- Fills the gap between an arm's end and a rotor pod on a small quadcopter, and gives two wire splices a seat.
- Datum: the axis of the 4 mm tube that runs through it and carries the bending.
- Arm's end face at x = 0; pod's end face at x = 8.5 mm.
- Two splices, 1.3 mm thick, lie side by side on top, 2.4 mm either side of the axis and centred 3.9 mm above it.
- A 7 mm wide tape goes over the splices and must stick to this part's sides.
- Used indoors; four per aircraft, 1,200 a year.

The tape wants flat sides and the splices a flat top, so the outside is square rather than round. The splices reach 3.05 mm from the axis sideways, and their undersides lie 3.25 mm above it. A 6.4 mm square puts the sides and top at 3.2 mm, which suits both.

The 4.2 mm bore leaves 0.1 mm round the tube for glue, and at least 1.1 mm of wall at the top and bottom. The length is the full 8.5 mm gap. A slot, 5.5 x 2 mm, opens each side.

It carries almost no load, so PLA is enough. It is printed standing on one end: the bore then stands upright and needs no support. From 1.5 to 7 mm up, the slots part its circle into two arcs; their round ends close over only 2 mm, so they need no support either.

CAD program (build123d, mm):

```python
"""Sleeve."""

from build123d import *

SLEEVE_L, SLEEVE_W, SLEEVE_BORE, SLEEVE_SLOT = 8.5, 6.4, 4.2, (5.5, 2)

with BuildPart() as sleeve:
    with BuildSketch(Plane.YZ):
        RectangleRounded(SLEEVE_W, SLEEVE_W, 0.5)
        Circle(SLEEVE_BORE / 2, mode=Mode.SUBTRACT)
    extrude(amount=SLEEVE_L)
    with BuildSketch(Plane.XZ):
        with Locations((SLEEVE_L / 2, 0)):
            SlotOverall(*SLEEVE_SLOT)
    extrude(amount=SLEEVE_W, both=True, mode=Mode.SUBTRACT)

result = sleeve.part
```
